On the fixed seat strip of an adjustable bed, something soft has to lie between the plywood and the 1 mm non-slip cloth on which the mattress rests. From the hinge axis of the thigh section, the plywood runs from 31 to 217 mm, its top 27 mm above the axis, and it reaches 726 mm to each side of the bed's centre line, where 94 mm high edge padding stands 6 mm above it; the plywood has countersunk steel screws in it. The cloth starts 22 mm from the axis, the thigh section carries matching padding and rises 42 degrees, and one piece per bed comes to 20,000 a year.

A plain foam sheet does this job: 6 mm thick, so that it ends flush with the edge padding and the cloth runs over the joint without a step. It covers the screw heads, and it needs no holes.

It is 1,452 mm long, the full width of the plywood, and 195 mm the other way. At the joint side it stops with the plywood at 217 mm. At the hinge it starts at 22 mm, so it reaches 9 mm past the plywood's edge and supports the cloth from its very start. That lip is soft, so it doesn't take away hard clearance for fingers.

With the thigh section at 42°, the two foam edges are still 17 mm apart at the top, so they don't squeeze each other. The sheet is cut straight on all four sides and glued down.

CAD program (CadQuery, mm):

```python
"""Hip seat topper."""

import cadquery as cq

SEAM_X = 14
DECK_TUBE = (20, 30, 1.5)
HIP_X = 235
DECK_Y = 745
BOARD_T, TOPPER_T, CLOTH_T, BOLSTER_T = 12, 6, 1, 18  # under the cloth
HINGE_GAP = 22
SEAM_GAP = 4
BOARD_Z = DECK_TUBE[1] / 2
TOPPER_Z = BOARD_Z + BOARD_T
EDGE = BOLSTER_T + CLOTH_T
BOARD_Y = DECK_Y - EDGE
HIP_SEAT_L = HIP_X - SEAM_X

result = cq.Workplane("XY", origin=(HINGE_GAP, 0, TOPPER_Z)).box(
    HIP_SEAT_L - SEAM_GAP - HINGE_GAP, 2 * BOARD_Y, TOPPER_T, centered=(False, True, False)
)
```
